An IPE 330 girder stands along the outer edge of each side deck on our test stand. Its lower flange is welded to the deck. People lean and step on the upper flange, and equipment bumps it, so allow 1.5 kN sideways at the top, at any one place. The web alone is too limber for that.

Design a stiffener to go between the flanges on the inner side. From the web's face, the flanges reach out 76 mm. They are 307 mm apart, and the section has 18 mm root radii where web and flanges meet. The deck is a walkway, so nothing should stick out past the flanges. The girder is structural steel, painted. Seven stand along each girder, 450 mm apart, which makes 14 a year.

A sideways push of 1.5 kN at the top, 318.5 mm above the lower flange, bends the girder's foot by 0.48 kN m. The rib takes this as a short upright cantilever standing out from the web.

It is 70 mm deep, so its edge stays 6 mm inside the flanges, and 306 mm high, which leaves 1 mm to slip it in and tack it. Both inner corners are cut off by 20 mm to clear the 18 mm root radii; a square corner would hold the rib away from the web.

The cut leaves 50 mm on each flange. At 10 mm thick that section has 4,170 mm³, so the stress is 115 MPa even without help from the web, against a yield of 355 MPa. The rib is laser cut from S355 to weld with the girder, and is the same either way up.

CAD program (build123d, mm):

```python
"""Side rib."""

from build123d import *

Z = Vector(0, 0, 1)
CUT = Mode.SUBTRACT
CAP_T = 10


def outline(corners):
    """A face through corners (u, v) or (u, v, radius)."""
    face = Face(Wire.make_polygon([c[:2] for c in corners]))
    for u, v, radius in (c for c in corners if len(c) == 3):
        face = face.fillet_2d(radius, [face.vertices().sort_by_distance((u, v, 0))[0]])
    return face


def slab(plane, corners, thickness, mode=Mode.ADD):
    face = corners if isinstance(corners, Face) else outline(corners)
    extrude(plane * face, amount=thickness, dir=plane.z_dir, mode=mode)


def bosses(points, along, diameter, length, mode=Mode.ADD):
    with Locations([Plane(p, z_dir=along) for p in points]):
        Cylinder(diameter / 2, length, align=(Align.CENTER, Align.CENTER, Align.MIN), mode=mode)


def holes(points, along, diameter, depth):
    bosses(points, along, diameter, depth, CUT)


SIDE_GIRDER = {"type": "beam", "w": 160, "h": 330, "wall": 7.5, "flange": 11.5}  # IPE 330


def flat_plate(shape, thickness, *patterns):
    """A plate of corners, or a disc of a diameter, with patterns of holes (diameter, centres)."""
    with BuildPart() as plate:
        if isinstance(shape, list):
            slab(Plane.XY, shape, thickness)
        else:
            bosses([(0, 0, 0)], Z, shape, thickness)
        for diameter, centres in patterns:
            holes([(x, y, 0) for x, y in centres], Z, diameter, thickness)
    return plate.part


half = SIDE_GIRDER["h"] / 2 - SIDE_GIRDER["flange"] - 0.5

result = flat_plate([(0, 20 - half), (20, -half), (70, -half), (70, half), (20, half), (0, half - 20)], CAP_T)
```
